One body holds four doses and carries their lids, lock and servo. We need one this year.

Datum: the lids' hinge axis, at the row's near end; "in" is toward the plank behind, which leans back 12°, and "below" runs down along it.
- Lids: middles 12.5, 33.5, 54.5, 75.5 mm along; knuckles 16 wide, 4 in diameter, on a 1.8 mm rod; tails of 6.6 mm radius, 1.5 to 8 past the middles; opening 94°. A snap barb, 2 to 5 past each middle, reaches 21.4 out, 2.1 below.
- Lock bar: 77.6 mm long, from 1.9 out to 11 in, 0.1 to 8.4 below; slides 14.7. A 1.5 mm wire drives it from above, 9 in.
- Servo: shaft 6.5 before datum, 3 in; ear screws 16.15 out and 11.65 in, ears 9.1 below. Its crank must stop 9.6° inward of the row; the arm lies 4.9 to 7.2 above and tapers from 6.8 wide at the shaft to 4.2 at 9.5 from it.
- Rail face: 15 in, 14 to 26 below; screws 18 and 76 along.

Loads: 20 N of prying at a lid's lip, which puts 80 N down from its tail on the bar and 100 N up on the rod; 50 N on the front rim. Contents: dry tablets or a 21.7 mm capsule, taken by fingertip.

A tunnel, a long rod bore and open cells in a single body rule out a simple mould, and only one is wanted. I have it sintered in a food-contact PA12, cells upward, and tumbled.

The 21 mm pitch less a 1.4 mm wall gives cells 19.6 mm wide; they are 18 mm from front to back and 12 mm deep. Each front curves up at an 11 mm radius, so a fingertip can draw a tablet out.

The bar's tunnel leaves 0.3 mm at the sides and above. The bar lies on its floor, which has the foot right below it where the tails press, so the 80 N passes straight down. The rod meanwhile pulls up with 100 N. The tail presses about 4 mm past the lid's middle, so about a third of this falls on the fixed knuckle before the lid and two thirds on the one after it. The nearest takes only a third and is held chiefly at its front, by a root 4.2 mm wide and 2.5 mm high, 2.2 mm from the rod: 33 × 2.2 / (4.2 × 2.5² / 6) = 17 MPa. Those between lids take up to 67 N on a root 4.4 mm wide: 67 × 2.2 / (4.4 × 2.5² / 6) = 32 MPa, two thirds of sintered PA12's 48 MPa, even without the tunnel's roof, which also holds them from behind. Windows let the tails through.

Two posts carry the servo's ears, and a lug stops its crank at the locked angle. A foot 13 mm thick meets the rail and is screwed from the front, under the cells. The rod's bore is closed at the near end, so the rod enters from the far one.

The part in build123d (millimetres):

```python
"""Pill box, drawn in its place on the plank: x runs in, y along the row and z up. The brief's datum is at x -50, y 94, z 347."""

from math import asin, cos, degrees, radians, sin, tan
from build123d import *

PLAY = 0.3
FRAME_D = 26
RAIL_Z, RAIL_H, RAIL_D, RAIL_LET_IN = 321, 12, 15, 6  # lower rail
RAIL_X = RAIL_LET_IN - FRAME_D - RAIL_D  # its front face
WOOD_CLEAR = 3.2
WOOD_SINK = 6.2
SERVO_L = 22.5
SERVO_W = 12
SERVO_TOWER = 26.7
SERVO_NOSE = 6
EAR_HOLES = 27.8
EAR_Z = 15.9
SHAFT_X, SHAFT_Y, SERVO_Z, SERVO_ROOM = -47, 87.5, 322, 0.5  # only its two screws place it; the case is free all round
SERVO_X = SHAFT_X + SERVO_NOSE - SERVO_L / 2
EAR_X = [SERVO_X + side * EAR_HOLES / 2 for side in (-1, 1)]
ROD_X = -50
ROD_Z = 347
ROD_HOLE = 2
LID_T = 2.4
LID_OPEN = 94
KNUCKLE_R = 2
KNUCKLE_W = 16
RIM_Z, PILL_TOP = ROD_Z + KNUCKLE_R - LID_T, ROD_Z + KNUCKLE_R + PLAY
CELLS, CELL_PITCH, CELL_D, CELL_H, CELL_BACK, PILL_WALL, PILL_END, PILL_R = 4, 21, 18, 12, ROD_X - 3.2, 1.4, 2, 2
SCOOP_R, SCOOP_LEAN, CELL_HEEL, CELL_R = 11, 15, 3, 2  # a fingertip draws the tablet up the curved front
CELL_W, CELL_FRONT = CELL_PITCH - PILL_WALL, CELL_BACK - CELL_D
PILL_Y, PILL_FRONT, PILL_FLOOR = SHAFT_Y + SERVO_W / 2 + SERVO_ROOM, CELL_FRONT - PILL_WALL, RAIL_Z + RAIL_H
CELL_Y = [PILL_Y + PILL_END + (k + 0.5) * CELL_PITCH for k in range(CELLS)]
PILL_L = PILL_END + CELLS * CELL_PITCH + 1
SKIRT_IN = 1.1
TONGUE_Y = (-7, 5)
BARB = 0.5
BARB_W = 3
BARB_UNDER = 1
FOOT_D, POST_W, POST_D, POST_H = 13, 7, 5.5, 8  # the foot, and a post under each of the servo's ears
PILL_SCREW_Y, PILL_SCREW_Z, SMALL_PILOT = (112, 170), RAIL_Z + RAIL_H / 2, 1.7  # screwed from the front, under the cells
TAIL_R = 6.6
TAIL_W = 6.5
TAIL_GAP = 0.2
TAIL_LEAD = 1  # a lead-in under the tail's near side lets the ramp pick up a lid that lies wide open
TAIL_Y = KNUCKLE_W / 2 - TAIL_W  # its near side, from the lid's middle
SHOULDER_R, SHOULDER_W, SHOULDER_BLEND = 3.5, 3, 0.6  # a shoulder widens the tail's root, and turns inside the bar's hollow
HAUNCH_RISE = 10  # a haunch runs from the knuckle up into the lid's underside
BAR_FRONT = -1.9
BAR_BACK = 11
BAR_LOW = -8.4
BAR_HIGH = -0.1
BAR_HOLLOW = 4
LAND, LAND_LEAD, RAMPS = 2.9, 0.4, ((1.7, 8), (10, 92))  # a tooth's flat; then length and twist of the helical ramps that tip an open lid shut
TOOTH_L = LAND + sum(length for length, _ in RAMPS)
BAR_Y, BAR_L = CELL_Y[0] + TAIL_Y + TAIL_LEAD - LAND_LEAD, (CELLS - 1) * CELL_PITCH + TOOTH_L
PILL_BACK, TUNNEL_END = ROD_X + BAR_BACK + PLAY + PILL_WALL, BAR_Y + BAR_L + 2 * PLAY
ROD_L = TUNNEL_END - PILL_Y
CRANK_R = 9.5
CRANK_ROOT = 6.8
CRANK_TIP = 4.2
CRANK_H = 5.2
CRANK_Z = SERVO_Z + SERVO_TOWER + PLAY
PUSH_D = 1.5
PUSH_L = 18
PUSH_SLOT = 2.6
HOOD_L = 8
PUSH_Z, WRIST_X = PILL_TOP + PLAY + PUSH_D / 2, ROD_X + 9
PAST_CENTRE, LUG_X, LUG_W = 3, ROD_X - 2, 2
CRANK_AT = degrees(asin((WRIST_X - SHAFT_X) / (CRANK_R + PUSH_L))) - PAST_CENTRE  # angles run from the row of lids toward the plank
PIN_X, PIN_Y = SHAFT_X + CRANK_R * sin(radians(CRANK_AT)), SHAFT_Y + CRANK_R * cos(radians(CRANK_AT))
PUSH_AT = degrees(asin((WRIST_X - PIN_X) / PUSH_L))
WRIST_Y = PIN_Y + PUSH_L * cos(radians(PUSH_AT))
HIGH = (Align.CENTER, Align.CENTER, Align.MAX)


def across(y):
    """A sketch plane for x and z on the plank, at that y; it extrudes toward the near edge."""
    return Plane.XZ.offset(-y)


def on_front(y, z, x=0):
    """A place that faces out from the plank."""
    return Location(Plane((x, y, z), (0, -1, 0), (-1, 0, 0)))


def cell_room():
    """The room in a cell, about its middle plane."""
    floor = RIM_Z - CELL_H
    with BuildPart() as room:
        with BuildSketch(across(0)) as side:
            Polygon((CELL_FRONT, RIM_Z), (CELL_FRONT + CELL_H * tan(radians(SCOOP_LEAN)), floor), (CELL_BACK, floor), (CELL_BACK, RIM_Z), align=None)
            for corner, radius in ((-1, CELL_HEEL), (0, SCOOP_R)):
                fillet(side.vertices().group_by(Axis.Y)[0].sort_by(Axis.X)[corner], radius)
        extrude(amount=CELL_W / 2, both=True)
        fillet([e for e in room.faces().filter_by(Axis.Y).edges() if e.center().Z < RIM_Z - PLAY], CELL_R)
    return room.part


def barb(plane, room=0.0):
    """A lid's barb, about the hinge rod: it reaches under the cell's front wall, with both flanks at 45 degrees."""
    root, z = CELL_FRONT + SKIRT_IN - ROD_X, RIM_Z - ROD_Z - BARB_UNDER - BARB - TAIL_GAP
    tip = CELL_FRONT - ROD_X + BARB_UNDER * tan(radians(SCOOP_LEAN)) - BARB - room
    with BuildSketch(plane) as wedge:
        Polygon((tip, z), (root, z - root + tip), (root, z + root - tip), align=None)
    return wedge.sketch


def haunch(plane, room=0.0):
    """The wedge under a lid, about the hinge rod: it leaves the knuckle along a tangent."""
    start, under = Vector(0, -KNUCKLE_R - room).rotate(Axis.Z, -HAUNCH_RISE), RIM_Z - ROD_Z
    with BuildSketch(plane) as wedge:
        Polygon((start.X, start.Y), (start.X, under), (start.X - (under - start.Y) / tan(radians(HAUNCH_RISE)), under), align=None)
    return wedge.sketch


def bar_section(plane, room=0.0):
    """The lock bar, or its tunnel, about the hinge rod; the bar lies on the tunnel's floor."""
    with BuildSketch(plane) as section:
        with Locations((BAR_FRONT - room, BAR_LOW)):
            Rectangle(BAR_BACK - BAR_FRONT + 2 * room, BAR_HIGH - BAR_LOW + room, align=Align.MIN)
        Circle(BAR_HOLLOW - room, mode=Mode.SUBTRACT)
    return section.sketch


def crank_arm():
    """One arm of the crank, along y."""
    with BuildSketch() as arm:
        Polygon((CRANK_ROOT / 2, 0), (CRANK_TIP / 2, CRANK_R), (-CRANK_TIP / 2, CRANK_R), (-CRANK_ROOT / 2, 0), align=None)
        with Locations((0, CRANK_R)):
            Circle(CRANK_TIP / 2)
    return arm.sketch


def on_rod(y):
    """A sketch plane about the hinge rod, at that y; it extrudes toward the near edge."""
    return across(y).shift_origin((ROD_X, y, ROD_Z))


stop = Vector(sin(radians(LID_OPEN)), cos(radians(LID_OPEN)))  # the way that an open lid's top faces
touch = Vector(ROD_X, ROD_Z) + stop * KNUCKLE_R
edge = (touch.X - (PILL_TOP - touch.Y) / tan(radians(LID_OPEN)), PILL_TOP)
foot, hood_z = RAIL_X - FOOT_D, PUSH_Z + PUSH_D / 2 + PLAY
with BuildPart() as box:
    with BuildSketch(across(PILL_Y)):
        Polygon((PILL_FRONT, PILL_FLOOR), (foot, PILL_FLOOR), (foot, RAIL_Z), (RAIL_X, RAIL_Z), (RAIL_X, PILL_FLOOR), (PILL_BACK, PILL_FLOOR),
                (PILL_BACK, RIM_Z), (PILL_FRONT, RIM_Z), align=None)
    extrude(amount=-PILL_L)
    fillet(box.edges().filter_by(Axis.Z).group_by(Axis.X)[0], PILL_R)
    fillet(box.edges().filter_by(Axis.Y).group_by(Axis.X)[0].sort_by(Axis.Z)[0], PILL_R / 2)
    with BuildSketch(across(PILL_Y)):  # the fixed knuckles, and the tunnel's walls and roof
        low = ROD_Z + BAR_LOW - PILL_WALL
        Polygon((CELL_BACK, low), (PILL_BACK, low), (PILL_BACK, PILL_TOP), (ROD_X, PILL_TOP), (ROD_X, RIM_Z), (CELL_BACK, RIM_Z), align=None)
        with Locations((ROD_X, ROD_Z)):
            Circle(PILL_TOP - ROD_Z)
    extrude(amount=-ROD_L - PILL_WALL)
    with Locations((PILL_BACK, WRIST_Y + PUSH_SLOT / 2 + PILL_WALL, PILL_TOP)):  # a hood over the locked push rod's end
        Box(PILL_BACK - WRIST_X + PUSH_SLOT / 2, HOOD_L, hood_z + PILL_WALL - PILL_TOP, align=(Align.MAX, Align.MAX, Align.MIN))
    with BuildSketch(Plane.XY.offset(CRANK_Z + CRANK_H)):  # the lug that stops the crank
        with Locations((LUG_X, PILL_Y)):
            Rectangle(SHAFT_X - LUG_X, LUG_W, align=Align.MIN)
        with Locations(Location((SHAFT_X, SHAFT_Y), -CRANK_AT)):
            add(crank_arm(), mode=Mode.SUBTRACT)
    extrude(amount=RIM_Z - CRANK_Z - CRANK_H)
    with Locations(*[(SERVO_X + side * (SERVO_L / 2 + SERVO_ROOM + POST_D / 2), SHAFT_Y - POST_W / 2, SERVO_Z + EAR_Z) for side in (-1, 1)]):
        Box(POST_D, 2 * POST_W, POST_H, align=(Align.CENTER, Align.MIN, Align.MAX))
    with Locations(*[(0, y, 0) for y in CELL_Y]):
        add(cell_room(), mode=Mode.SUBTRACT)
    with BuildSketch(*[across(y) for y in CELL_Y]):  # a gap for each lid's knuckle, with its open stop
        Polygon((PILL_FRONT, RIM_Z), (ROD_X, RIM_Z), (touch.X, touch.Y), edge, (PILL_FRONT, PILL_TOP), align=None)
        with Locations((ROD_X, ROD_Z)):
            Circle(KNUCKLE_R + PLAY)
    extrude(amount=KNUCKLE_W / 2 + PLAY, both=True, mode=Mode.SUBTRACT)
    with BuildSketch(*[on_rod(y + TAIL_Y + TAIL_W / 2) for y in CELL_Y]):  # a window for each tail
        Circle(TAIL_R + PLAY)
        with Locations((BAR_FRONT - PLAY, 0)):
            Rectangle(2 * TAIL_R, 3 * TAIL_R, align=(Align.MIN, Align.CENTER), mode=Mode.INTERSECT)
    extrude(amount=TAIL_W / 2 + PLAY, both=True, mode=Mode.SUBTRACT)
    with Locations(*[(ROD_X + BAR_FRONT - PLAY, y + TAIL_Y, ROD_Z) for y in CELL_Y]):  # and for its shoulder
        Box(SHOULDER_R + SHOULDER_BLEND - BAR_FRONT + PLAY, SHOULDER_W + PLAY, 2 * BAR_HOLLOW, align=(Align.MIN, Align.MAX, Align.CENTER), mode=Mode.SUBTRACT)
    for y in CELL_Y:
        extrude(haunch(on_rod(y), PLAY), KNUCKLE_W / 2 + PLAY, both=True, mode=Mode.SUBTRACT)
        extrude(barb(on_rod(y + TONGUE_Y[1] - BARB_W / 2), TAIL_GAP), BARB_W / 2 + 2 * PLAY, both=True, mode=Mode.SUBTRACT)
    extrude(bar_section(on_rod(TUNNEL_END), PLAY), ROD_L, mode=Mode.SUBTRACT)
    with Locations((WRIST_X, PILL_Y, hood_z)):  # the push rod's slot
        Box(PUSH_SLOT, WRIST_Y + PUSH_SLOT / 2 - PILL_Y, hood_z - ROD_Z, align=(Align.CENTER, Align.MIN, Align.MAX), mode=Mode.SUBTRACT)
    with Locations(Location(on_rod(TUNNEL_END + PILL_WALL)) * Rot(180, 0, 0)):
        Hole(ROD_HOLE / 2, ROD_L)
        Cone(0, ROD_HOLE / 2 + PLAY, ROD_HOLE / 2 + PLAY, align=HIGH, mode=Mode.SUBTRACT)
    with Locations(*[(x, SHAFT_Y, SERVO_Z + EAR_Z) for x in EAR_X]):
        Hole(SMALL_PILOT / 2, POST_H)
    with Locations(*[on_front(y, PILL_SCREW_Z, foot) for y in PILL_SCREW_Y]):
        Hole(WOOD_CLEAR / 2, FOOT_D)
        Cone(0, WOOD_SINK / 2, WOOD_SINK / 2, align=HIGH, mode=Mode.SUBTRACT)

result = box.part
```
